The pedestal carries a humanoid upper body on its mounting plate and holds still the downward-pointing output of the waist drive, which turns the torso; 1,000 are needed a year, indoors. Counted up from the plate's top face, the plate has a 50 mm bore, with four 4.5 mm holes and a 4 mm dowel hole at 32 mm radius; a 66 mm cover ring stands at 15.5 mm and closes round a 50 mm neck; the drive's 30 mm hub ends at 28.5 mm and its 34 mm collar must be clamped at 29.7 mm. The hub has four M4 threads and a 5 mm dowel at 10.5 mm radius, both dowels lie to the robot's left with the screws at 45° to them, a 4.8 mm cable runs down the axis in a 10 mm bush, and the load is about 35 N m of tilt and 61 N m of twist.

Nearly everything here is round about one axis, so I turn it from 6061 in two set-ups and drill, ream and tap it from underneath.

The neck is 50 mm outside and 42 mm inside. Tilt gives 35,000 / 6,160 = 5.7 MPa there, so strength is no issue. The wide bore lets a key reach the four hub screws, whose heads lie under a 6 mm floor. On top, a recess 1.2 mm deep centres the 30 mm hub, and the face round it presses the collar.

Below, a 3 mm spigot centres the part in the plate. The body is 80 mm across, which leaves full metal for M4 threads 9 mm deep at 32 mm radius. Tilting over the body's edge, the far pair of screws has a 62.6 mm lever, so each holds about 280 N. The foot sweeps out to 92 mm with a 6 mm radius. The shoulder at 15.5 mm carries the cover ring.

The model, in build123d:

```python
"""Pedestal. z = 0 is the underside of the 12 mm mounting plate, so the plate's top face, from which the brief counts, is at z = 12; +x is the robot's left."""

import math
from types import SimpleNamespace as Sizes
from build123d import *

LEFT = 1
LEAD_IN, HUB_LEAD_IN = 0.4, 0.3
CLEAR = {2: 2.4, 2.2: 2.5, 2.9: 3.3, 2.5: 2.9, 3: 3.4, 4: 4.5, 6: 6.6}
PITCH = {2: 0.4, 2.5: 0.45, 3: 0.5, 4: 0.7}
ON_FLOOR = (Align.CENTER, Align.CENTER, Align.MIN)


def sin(angle):
    return math.sin(math.radians(angle))


def cos(angle):
    return math.cos(math.radians(angle))


def tan(angle):
    return math.tan(math.radians(angle))


def polar(r, angle):
    return r * cos(angle), r * sin(angle)


def rod(start, end, d, end_d=None):
    """A cylinder or cone from one point to another."""
    way = Vector(end) - Vector(start)
    plane = Plane(start, z_dir=way)
    return Solid.make_cone(d / 2, end_d / 2, way.length, plane) if end_d else Solid.make_cylinder(d / 2, way.length, plane)


BEARING_FRONT = 5.5
OUTPUT_FACE = 9
PILOT = 1.2
LINK_FACE = OUTPUT_FACE - PILOT
PARTITION = 1.2
FLOAT = 0.15
WASHER_T = 0.3
BOARD_T = 1.2
BOARD_ROOM = 2.3
SLIP = 0.04
PIN_PRESS = 0.02
PIN_PLAY = 0.02
CORNERS = (45, 135, 225, 315)
HUB_DOWEL = 90


def drive_size(**given):
    """A drive's sizes, with the levels along its axis that follow from them."""
    s = Sizes(**given)
    s.stage = 1 + s.ring_teeth / s.sun_teeth
    s.orbit = s.module * (s.sun_teeth + s.planet_teeth) / 2
    s.nose_d = s.bearing_od + 4
    s.mount_r = (s.od + s.ring_od) / 4
    s.cover_r = s.od / 2 - 1.9
    s.disc_r = s.orbit + s.pin / 2 + 0.9
    s.sun_length = s.face + s.plate + 0.2
    s.bearing_back = BEARING_FRONT - s.bearing_width
    s.cap_back = s.bearing_back - s.step
    s.front = s.bearing_back - 3 * s.step
    s.carrier_back = s.bearing_back - 0.4 - s.disc
    s.plate_front = s.carrier_back - s.face - 2 * FLOAT - WASHER_T
    s.plate_back = s.plate_front - s.plate
    s.floor = s.plate_back - s.face - 2 * FLOAT - WASHER_T
    s.stack_front = s.floor - PARTITION - 0.8 - s.coil
    s.stack_back = s.stack_front - s.stack
    s.back = s.stack_back - s.coil - BOARD_ROOM - BOARD_T
    s.rotor_bearings = (s.stack_front + s.stack_back) / 2 + s.rotor_bearing[1]
    s.code_back = s.back + BOARD_T + s.code_gap
    s.board_d = s.stator - 3
    s.sun_bore = round(s.tube[0] + 0.44, 1)
    s.sun_root = s.module * (s.sun_teeth - 2.5)
    return s


ARM_DRIVE = dict(slots=18, poles=20, sun_teeth=18, planet_teeth=33, ring_teeth=84, bearing="crossed roller bearing", bearing_width=8, step=1, rotor_bearing=(19, 5), mount=3, case_dowel=3, dowel_out=4,
                 code_ring=(26, 34, 2.5), code_gap=1.8, rotor_sensor=17.5, output_sensor=8.8, plug_slot=18.4, plug_from=10.5, plug_r=19.5, phase_pin=(2, 3))
LARGE = drive_size(**ARM_DRIVE, name="Large", od=67, stator=60, stack=15, coil=4.5, gap_d=43, gap=0.6, rotor_bore=33, torque=0.75, peak=2.1, rpm=6000, grams=(172, 73),
                   module=0.6, face=6, ring_od=56, plate=3.8, disc=5.2, lug_r=21, pin=5, bush=(7, 5), pin_lengths=(11.5, 9.5), pin_sunk=5.6, tube=(6, 5.5),
                   hub=30, bearing_od=46, bearing_grams=(30, 22), mounts=(0, 60, 120, 180, 240, 300), tacks=(30, 210), bolt=4, bolt_r=10.5, dowel=(5, 10), board_screws=49.5, phase=polar(25.5, 50))


def section(corners):
    """The sketch that a turned piece is revolved from. Corners are (r, z); a third number chamfers one, or rounds it if negative."""
    runs = []
    for k, (r, z, *edge) in enumerate(corners):
        here = Vector(r, z)
        runs.append([here + (Vector(other[:2]) - here).normalized() * abs(edge[0]) for other in (corners[k - 1], corners[(k + 1) % len(corners)])] if edge else [here])
    edges = []
    for corner, run, following in zip(corners, runs, runs[1:] + runs[:1]):
        if len(run) > 1:
            edges.append(Edge.make_tangent_arc(run[0], Vector(corner[:2]) - run[0], run[1]) if corner[2] < 0 else Edge.make_line(*run))
        if (run[-1] - following[0]).length > 1e-6:
            edges.append(Edge.make_line(run[-1], following[0]))
    return Plane.XZ * Face(Wire(edges))


def tap_drill_depth(size, depth):
    return depth + 3.5 * PITCH[size]


def tapped(size, depth):
    """A blind tapped hole, down from z = 0."""
    core, floor = (size - PITCH[size]) / 2, tap_drill_depth(size, depth)
    return Solid.revolve(section([(0, 0), (size / 2, 0), (size / 2, -depth), (core, -depth), (core, -floor), (0, -floor - core * tan(20))]), 360, Axis.Z)


def ring_of(radius, angles, z=0, turned=False):
    """Places on a circle; turned ones look down."""
    return [Pos(*polar(radius, a), z) * Rot(X=180 * turned) for a in angles]


def drive_frame(origin, out, up, side=LEFT):
    """Where a drive sits in a link: its output points out, and its cable groove up."""
    origin, out, up = (Vector(side * x, y, z) for x, y, z in (origin, out, up))
    return Location(Plane(origin, x_dir=up.cross(out), z_dir=out))


def led_in(d, low, mouth, high, edge):
    """A bore from low to high, with a lead-in where it starts in a face at mouth."""
    return Solid.revolve(section([(0, low), (d / 2 + edge, low), (d / 2 + edge, mouth), (d / 2, mouth + edge), (d / 2, high), (0, high)]), 360, Axis.Z)


def hub_cuts(s, thickness, bore):
    """What is machined where a link is bolted to a drive's output: pilot, the cable's bore, screw holes and dowel hole."""
    holes = [(Pos(), bore), *((p, CLEAR[s.bolt]) for p in ring_of(s.bolt_r, CORNERS)), *((p, s.dowel[0] + PIN_PLAY) for p in ring_of(s.bolt_r, [HUB_DOWEL]))]
    return [led_in(s.hub + SLIP, LINK_FACE - 1, LINK_FACE, OUTPUT_FACE, HUB_LEAD_IN), *(p * rod((0, 0, LINK_FACE), (0, 0, OUTPUT_FACE + thickness + 0.5), d) for p, d in holes)]


PLATE_T = 12
PEDESTAL_D, PEDESTAL_TOP, PEDESTAL_FOOT, PEDESTAL_EDGE = 80, 27.5, 6, 4
PEDESTAL_SPIGOT, PEDESTAL_BORE, PEDESTAL_NECK, PEDESTAL_SCREWS = 50, 42, 50, 32
WAIST_Z = 49.5
WAIST_SEAT = drive_frame((0, 0, WAIST_Z), (0, 0, -1), (1, 0, 0))
PEDESTAL_FLOOR = 6
FOOT_DOWEL, FOOT_DOWEL_SUNK = (4, 10), 6  # clocks the pedestal on the plate


def pedestal_profile():
    r, top, floor = PEDESTAL_D / 2, WAIST_Z - LINK_FACE, WAIST_Z - OUTPUT_FACE
    return [(PEDESTAL_BORE / 2, PLATE_T - 3, LEAD_IN), ((PEDESTAL_SPIGOT - SLIP) / 2, PLATE_T - 3, LEAD_IN), ((PEDESTAL_SPIGOT - SLIP) / 2, PLATE_T), (r + PEDESTAL_FOOT, PLATE_T), (r + PEDESTAL_FOOT, PLATE_T + 0.4),
            (r, PLATE_T + 0.4, -PEDESTAL_FOOT), (r, PEDESTAL_TOP, -PEDESTAL_EDGE), (PEDESTAL_NECK / 2, PEDESTAL_TOP), (PEDESTAL_NECK / 2, top, LEAD_IN), ((LARGE.hub + SLIP) / 2, top, 0.3), ((LARGE.hub + SLIP) / 2, floor),
            (5, floor), (5, floor - PEDESTAL_FLOOR, 1), (PEDESTAL_BORE / 2, floor - PEDESTAL_FLOOR)]


with BuildPart() as pedestal:
    revolve(section(pedestal_profile()), Axis.Z)
    add([WAIST_SEAT * cut for cut in hub_cuts(LARGE, PEDESTAL_FLOOR, 10)[2:]], mode=Mode.SUBTRACT)
    with Locations(*ring_of(PEDESTAL_SCREWS, CORNERS, PLATE_T, turned=True)):
        add(tapped(4, 9), mode=Mode.SUBTRACT)
    with Locations((PEDESTAL_SCREWS, 0, PLATE_T)):
        Cylinder((FOOT_DOWEL[0] - PIN_PRESS) / 2, FOOT_DOWEL_SUNK, align=ON_FLOOR, mode=Mode.SUBTRACT)

result = pedestal.part
```
